This is the running surface of a powered wheel that helps to move hospital beds. It goes on a glass-filled nylon wheel centre.

The rim, by radius from the axle and distance from mid-width:
- a base at 59 mm, 40 mm wide;
- a web 4 mm thick from there to 64 mm, with twelve 3.5 mm holes at 61.5 mm;
- an outer ring from 64 to 67.5 mm, 28 mm wide.

The rolling radius is 75 mm. The nearest frame part passes 76 mm from the axle.

It carries up to 560 N at rest and 1,500 N for a moment, pulls with 227 N, and can be shoved sideways with 420 N until it skids. It must leave no marks on vinyl floors and must stand disinfectant. 3,000 a year.

The tread must grip, wear slowly and stay on when it is shoved sideways. TPU in grey does this without the carbon black that marks floors. It is injection moulded straight over the wheel centre.

The rim's shape does the holding. The plastic flows under the outer ring on both sides of the web and joins through the twelve holes. Pull and side load then act on a locked shape, not on a bond alone.

Above the ring there is 7.5 mm of TPU at the middle. The tread is 40 mm wide, like the rim's base. It falls from a radius of 75 mm at the crown to 73.5 mm at the sides, with 3.5 mm rounded edges, so that a leaning wheel doesn't run on a sharp corner.

The mould parts at the crown and leaves a seam 0.2 mm high there, which wears off in use. The gate is in the side, away from the floor.

The model, in CadQuery:

```python
"""Tyre."""

import cadquery as cq

WHEEL_R = 75
TREAD_W = 40
RIM = [(57, -20), (58.7, -20), (59, -2), (64, -2), (64.2, -14), (67.2, -14),
       (67.5, 0), (67.2, 14), (64.2, 14), (64, 2), (59, 2), (58.7, 20), (55.8, 20)]
RIM_HOLES = (61.5, 12, 3.5)  # radius, count, size
TYRE_IN, TYRE_EDGE, TYRE_R, TYRE_SEAM = 58, 73.5, 3.5, (0.8, 0.2)


def make_rim():
    """The part of the wheel centre that sits in the tyre."""
    radius, holes, d = RIM_HOLES
    cone = cq.Solid.makeCone(d / 2, d / 2 + 0.1, 6, pnt=cq.Vector(0, 0, -3))
    cones = cq.Workplane("XY").polarArray(radius, 90, 360, holes).eachpoint(lambda loc: cone.moved(loc))
    return cq.Workplane("XZ").polyline(RIM).close().revolve(360, (0, 0, 0), (0, 1, 0)).cut(cones)


def tread():
    half, (wide, high) = TREAD_W / 2, TYRE_SEAM
    arc = cq.Edge.makeTangentArc(
        cq.Vector(WHEEL_R - high, wide / 2, 0), cq.Vector(-0.02, 1, 0), cq.Vector(TYRE_EDGE, half, 0)
    )
    mid = arc.positionAt(0.5)
    return (
        cq.Sketch()
        .segment((TYRE_EDGE, -half), (TYRE_IN, -half))
        .segment((TYRE_IN, half))
        .segment((TYRE_EDGE, half))
        .arc((mid.x, mid.y), (WHEEL_R - high, wide / 2))
        .segment((WHEEL_R, 0))  # the mould's seam
        .segment((WHEEL_R - high, -wide / 2))
        .arc((mid.x, -mid.y), (TYRE_EDGE, -half))
        .assemble()
        .vertices(cq.selectors.BoxSelector((TYRE_EDGE - 0.1, -half - 1, -1), (TYRE_EDGE + 0.1, half + 1, 1)))
        .fillet(TYRE_R)
        .reset()
    )


tyre = cq.Workplane("XZ").placeSketch(tread()).revolve(360, (0, 0, 0), (0, 1, 0))

result = tyre.cut(make_rim())
```
